Turns a worm box's torque, 144 N m at peak, into a 30 mm ram stroke, against 20 kN in its last 0.5 mm only. Distances run rearward along the shaft from the ram's axis.

- Needle bearing of the crank block, bore 28, 20 wide, centred at 7. The ram's slot is closed at −6.
- Housing bore 68 from 20 to the front bearing, 40 x 68 x 19, at 31 to 50, with a 0.3 sealing ring before it.
- Rear bearing, 30 x 55 x 17, at 66 to 83; then a 0.3 ring, a 1.25 tab washer (inner tab 5 wide) and an M30 x 1.5 locknut, 7 thick, which sets both bearings.
- Sensor collar, bore 25, at 178 to 192; its set screw comes from the right with the pin up.
- Hollow shaft, bore 25, at 197 to 309; key 8 x 7 x 80 centred at 253, in line with the pin. A cap closes the end at 320.

600 a year, greased, indoors.

Half the stroke sets the throw: 15 mm. The pin overhangs, so 20 kN at 7 mm bends it at the web's face, 20.5 mm back, with 270 N m. On 28 mm that is 125 N/mm², which 42CrMo4 bears well; the root has a 1.2 mm radius. The needles run directly on the pin, so it is induction-hardened and ground.

I turn the shaft from bar and cut the pin in eccentric jaws. The web is 62 mm across, enough to hold the pin and still pass the 68 mm bore. Behind it the shaft steps down, so the bearings go on from the rear. The front seat is 0.02 mm oversize for a press fit; the rear one is 0.02 under, so that the locknut can move the cone. A 6 mm slot takes the washer's tab. The tail is 24.98 mm, with a keyway 4 mm deep and a flat for the collar's screw.

The part in build123d (millimetres):

```python
"""Crankshaft. Along z, which points to the rear; the pin stands toward -y"""

from build123d import *

TIGHT = 0.02  # interference of a press fit
H5_UNDER = 0.005
ROOT = 0.5  # radius in the inside corners of a piece that is quenched
FRAME_BACK = 195
STROKE = 30
THROW = STROKE / 2
FRONT_BEARING, FRONT_BEARING_Y = (40, 68, 19), 31  # ISO 355 32008
REAR_BEARING, REAR_BEARING_Y = (30, 55, 17), 66  # ISO 355 32006
FRONT_SHOULDER_Y = FRONT_BEARING_Y + FRONT_BEARING[2]
SHIELD_T = 0.3
REAR_CONE_Y = REAR_BEARING_Y + REAR_BEARING[2]
TAB_WASHER_Y = REAR_CONE_Y + SHIELD_T
TAB_SLOT_W, TAB_SLOT_Y, TAB_SLOT_FLOOR = 6, (80.5, 99), 12  # in the shaft, for the washer's inner tab
PIN_BEARING = (28, 35, 20)
PIN_D, PIN_ROOT, STEP_ROOT, TAIL_ROOT, WEB_D, TAIL_D, TAIL_Y = PIN_BEARING[0] - H5_UNDER, 1.2, 2, 0.8, 62, 25, (94, 303)
WEB_Y, COLLAR_D, COLLAR_Y, STEP_Y = (20.5, 29), 48, FRONT_BEARING_Y - SHIELD_T, FRONT_SHOULDER_Y + 8
GRIND_RELIEF, THREAD_RELIEF = (2, 1.2), (3, 2.3)  # width, and what they take off the diameter
LOCKNUT_RELIEF = (TAB_WASHER_Y - 0.5 - THREAD_RELIEF[0], TAB_WASHER_Y - 0.5)
KEY_W = 8
KEY_L = 80
KEY_DEEP = 4
BLOCK_Y = (-5.5, 19.5)
PIN_END = BLOCK_Y[0] + 0.5
REDUCER_FACE = 53
TORQUE_T = 5
TORQUE_BACK = FRAME_BACK + TORQUE_T
REDUCER_Y = TORQUE_BACK + REDUCER_FACE
FLAG_L = 14
FLAG_Y = FRAME_BACK - 3 - FLAG_L
FLAT_X, FLAT_Y = TAIL_D / 2 - 1, (FLAG_Y + 2, FLAG_Y + FLAG_L - 2)  # on the shaft, for the flag's screw
X, Y, Z = (1, 0, 0), (0, 1, 0), (0, 0, 1)
CUT = Mode.SUBTRACT


def both(half, middle=0):
    return middle - half, middle + half


def pad(sketch, axis, span, mode=Mode.ADD):
    """Extrudes a sketch over a span of an axis."""
    plane = {X: Plane.YZ.offset(min(span)), Y: Plane.XZ.offset(-min(span)), Z: Plane.XY.offset(min(span))}[axis]
    extrude(plane * sketch, abs(span[1] - span[0]), dir=axis, mode=mode)


def outline(corners):
    """A polygon; a corner's third number is its radius."""
    with BuildSketch() as sketch:
        with BuildLine():
            Polyline([c[:2] for c in corners], close=True)
        make_face()
        for u, v, radius in (c for c in corners if len(c) == 3):
            fillet(sketch.vertices().sort_by_distance((u, v, 0))[0], radius)
    return sketch.sketch


def circles(d, places=((0, 0),)):
    with BuildSketch() as sketch:
        with Locations(*places):
            Circle(d / 2)
    return sketch.sketch


def rectangles(size, places=((0, 0),), radius=0, grow=0):
    with BuildSketch() as sketch:
        with Locations(*places):
            Rectangle(size[0] + grow, size[1] + grow)
        if radius:
            fillet(sketch.vertices(), radius)
    return sketch.sketch


def slots(length, width, places, angle=0):
    with BuildSketch() as sketch:
        with Locations(*places):
            SlotOverall(length, width, rotation=angle)
    return sketch.sketch


def block(xs, ys, zs, mode=Mode.ADD):
    with Locations((sum(xs) / 2, sum(ys) / 2, sum(zs) / 2)):
        Box(abs(xs[1] - xs[0]), abs(ys[1] - ys[0]), abs(zs[1] - zs[0]), mode=mode)


def boss(d, axis, span, places=((0, 0),)):
    pad(circles(d, places), axis, span)


def turn(profile, mode=Mode.ADD):
    """Revolves (radius, z) corners about Z."""
    revolve(Plane.XZ * outline(profile), Axis.Z, mode=mode)


def groove(d, span, radius=0, place=(0, 0)):
    """Turns a groove about Z down to a diameter."""
    section = rectangles((2 * d, span[1] - span[0]), [(1.5 * d, sum(span) / 2)], radius)
    revolve(Pos(*place) * (Plane.XZ * section), Axis((*place, 0), Z), mode=CUT)


def tab_slot():
    return slots(TAB_SLOT_Y[1] - TAB_SLOT_Y[0], TAB_SLOT_W, [(0, sum(TAB_SLOT_Y) / 2)], 90)


web, collar, seat, rear, tail = WEB_D / 2, COLLAR_D / 2, (FRONT_BEARING[0] + TIGHT) / 2, REAR_BEARING[0] / 2, (TAIL_D - TIGHT) / 2
journal = rear - TIGHT / 2  # the rear cone slides on, for the locknut to set the bearings
with BuildPart() as shaft:
    turn([(0, WEB_Y[0]), (web, WEB_Y[0]), (web, WEB_Y[1]), (collar, WEB_Y[1], PIN_ROOT), (collar, COLLAR_Y), (seat, COLLAR_Y),
          (seat, STEP_Y - 1), (seat - 1, STEP_Y), (journal, STEP_Y, STEP_ROOT), (journal, TAB_WASHER_Y - 1), (rear, TAB_WASHER_Y - 1),
          (rear, TAIL_Y[0] - 1), (rear - 1, TAIL_Y[0]), (tail, TAIL_Y[0], TAIL_ROOT), (tail, TAIL_Y[1] - 1), (tail - 1, TAIL_Y[1]), (0, TAIL_Y[1])])
    groove(FRONT_BEARING[0] - GRIND_RELIEF[1], (COLLAR_Y, COLLAR_Y + GRIND_RELIEF[0]), ROOT)
    groove(REAR_BEARING[0] - THREAD_RELIEF[1], LOCKNUT_RELIEF, ROOT)
    boss(PIN_D, Z, (PIN_END, WEB_Y[0]), [(0, -THROW)])
    fillet(shaft.edges().filter_by(GeomType.CIRCLE).group_by(Axis.Z)[1].sort_by(SortBy.RADIUS)[0], PIN_ROOT)
    chamfer(shaft.edges().sort_by(Axis.Z)[0], 1)
    pad(slots(KEY_L, KEY_W, [(0, REDUCER_Y)], 90), Y, (-TAIL_D, KEY_DEEP - TAIL_D / 2), CUT)  # DIN 6885 keyway
    pad(tab_slot(), Y, (-TAIL_D, -TAB_SLOT_FLOOR), CUT)
    block((FLAT_X, TAIL_D), both(TAIL_D), FLAT_Y, CUT)

result = shaft.part
```
